Two M1.6 screws hold a drone's motor arm to its hinge, and this piece gives them their threads. It lies on the end face of an 11.2 mm sleeve of 420 stainless steel that is still to be hardened, round a boss 0.7 mm high and 6.6 across with two dogs (1.9 wide, 8.1 over both) in line with the screws, and must stay below the boss's end, on which a washer runs. The screws come in from opposite sides, 2.2 mm back from that face, through arm walls 14.4 mm apart, and reach 1 to 1.5 mm past them; a push on the arm twists the piece about the sleeve's axis with 1 N m, and the yearly need is 500,000.

A flat plate with two ears bent back along the sleeve reaches both screws, and strip 0.6 mm thick stays 0.1 mm below the boss's end. It is blanked, drawn and bent from annealed 420 stainless, tapped soft, then brazed to the sleeve in the heat that hardens both.

Hardness is needed. At 1 N m each screw pushes with 69 N, 2.5 mm off the plate's mid-plane, and twists the 4 mm wide strip with about 400 MPa of shear. Annealed, it would stay twisted.

The ears measure 14.4 mm over their outsides, to meet the arm's walls. Their inside bend radius is 0.9 mm, 1.5 thicknesses, as hardenable strip cracks on tighter bends. Collars drawn 0.3 mm inward lengthen each thread to 0.9 mm, 2.6 pitches, and still clear the sleeve by 0.7 mm. The hole follows the boss and its dogs, so the push goes through the keyed shape as well as the braze.

The part in CadQuery (millimetres):

```python
"""Bracket. Z = 0 is the plate's outer face, 0.6 mm beyond the sleeve's end face; Z runs back along the sleeve."""

import math

import cadquery as cq

BOSS_D = 6.7
DOG_W = 2
DOG_SPAN = 8.2
DOG_R = 0.3
BRACKET_T, BRACKET_D, NECK_R = 0.6, 8.8, 0.5
EAR_SPAN, EAR_W, EAR_H, EAR_R = 14.4, 4, 4.7, 0.7
BEND_R = 1.5 * BRACKET_T  # the least that hardenable stainless strip bears
THREAD_D = 1.6
THREAD_H = 2.8
COLLAR_D, COLLAR_R = 2.2, 0.15
COLLAR_H = 0.3  # all that the strip gives: 2.6 pitches of thread, which outlast the screw's shank

# Where the dogs' flats meet the boss and the dogs' round ends
root_x = math.sqrt((BOSS_D / 2) ** 2 - (DOG_W / 2) ** 2)
tip_x = math.sqrt((DOG_SPAN / 2) ** 2 - (DOG_W / 2) ** 2)

boss = (
    cq.Workplane("XY")
    .moveTo(root_x, DOG_W / 2)
    .lineTo(tip_x, DOG_W / 2)
    .threePointArc((DOG_SPAN / 2, 0), (tip_x, -DOG_W / 2))
    .lineTo(root_x, -DOG_W / 2)
    .threePointArc((0, -BOSS_D / 2), (-root_x, -DOG_W / 2))
    .lineTo(-tip_x, -DOG_W / 2)
    .threePointArc((-DOG_SPAN / 2, 0), (-tip_x, DOG_W / 2))
    .lineTo(-root_x, DOG_W / 2)
    .threePointArc((0, BOSS_D / 2), (root_x, DOG_W / 2))
    .close()
    .extrude(BRACKET_T)
    .edges("|Z")
    .fillet(DOG_R)
)

outer, inner = EAR_SPAN / 2, EAR_SPAN / 2 - BRACKET_T
bracket = (
    cq.Workplane("XZ")
    .polyline([
        (-outer, 0), (outer, 0), (outer, EAR_H), (inner, EAR_H),
        (inner, BRACKET_T), (-inner, BRACKET_T), (-inner, EAR_H), (-outer, EAR_H),
    ])
    .close()
    .extrude(EAR_W / 2, both=True)
)
bracket = bracket.edges("|Y").edges(">>Z[1]").fillet(BEND_R)
bracket = bracket.edges("|Y").edges("<Z").fillet(BEND_R + BRACKET_T)
bracket = bracket.edges("|X").edges(">Z").fillet(EAR_R)
bracket = bracket.union(cq.Workplane("XY").circle(BRACKET_D / 2).extrude(BRACKET_T))
bracket = bracket.edges("|Z").edges("<Z").fillet(NECK_R)
bracket = bracket.cut(boss)

# Tapped collars, drawn inward
collar = (
    cq.Workplane("YZ", origin=(-outer, 0, THREAD_H))
    .circle(COLLAR_D / 2)
    .extrude(BRACKET_T + COLLAR_H)
)
bracket = bracket.union(collar).union(collar.mirror("YZ", (0, 0, 0)))
bracket = (
    bracket.edges("%CIRCLE")
    .filter(lambda e: abs(e.radius() - COLLAR_D / 2) < 1e-3 and abs(abs(e.Center().x) - inner) < 1e-3)
    .fillet(COLLAR_R)
)
thread = (
    cq.Workplane("YZ", origin=(0, 0, THREAD_H))
    .circle(THREAD_D / 2)
    .extrude(EAR_SPAN, both=True)
)

result = bracket.cut(thread)
```
